- Ties the two end frames of a desk together near the floor, at the rear.
- The frames' inner faces are 1140 mm apart. Each offers a leg face 50 mm wide, sloping at 52°; the joint's centre is 131 mm above the floor.
- A steel block, 50 x 15 mm and 10 mm thick, is welded onto each end of this part and bolted to the leg. The blocks are drilled and tapped only after welding; the bolt tips then reach 5 mm past them.
- A push along the desk puts up to 60 Nm into each end.
- Robot cleaners 90 mm high pass underneath.
- Kept indoors, wiped with a damp cloth, bright to match the legs.
- 300 a year, with no special tooling.

Length follows from the frames: 1140 mm less two 10 mm blocks leaves 1120 mm, sawn square. Square ends matter, because the blocks must seat flat on both legs.

The section is 50 x 15 mm stainless 304 tube with a 2 mm wall. It matches the blocks, so the welds can be ground flush, and it is tilted to lie along the leg's slope. Even if all 60 Nm acted about its weak axis, the stress would be 60,000 / 1,195 = 50 MPa. Tilted, its lowest point is about 24 mm below the joint's centre, which leaves 106 mm above the floor for the robot.

Welding on undrilled blocks would seal the tube, and hot air would blow out through the last of the weld. A 3 mm vent in the middle of the lower edge lets it out, where nobody sees it. The hollow ends leave room for the bolt tips.

The model, in OpenSCAD:

```openscad
// Low stretcher, drawn flat: centred on the origin, its length along Y.
// On the desk it is tilted to the legs' 52°, with the -X edge lowest.

$fn = 96;

TUBE_W = 50;
TUBE_H = 15;
TUBE_R = 2;
WALL = 2;
FRAME_GAP = 1140;  // between the frames' inner faces
BLOCK_T = 10;  // tapped block that ends a stretcher and seats on the leg
LOW_L = FRAME_GAP - 2 * BLOCK_T;
VENT = 3;

eps = 0.01;

module tube() {
    rotate([90, 0, 0])
        linear_extrude(height = LOW_L, center = true)
            difference() {
                offset(r = TUBE_R)
                    square([TUBE_W - 2 * TUBE_R, TUBE_H - 2 * TUBE_R], center = true);
                square([TUBE_W - 2 * WALL, TUBE_H - 2 * WALL], center = true);
            }
}

// in the lower edge; vents the tube in welding
module vent() {
    translate([-TUBE_W / 2 - eps, 0, 0])
        rotate([0, 90, 0])
            cylinder(d = VENT, h = TUBE_W / 2);
}

difference() {
    tube();
    vent();
}
```
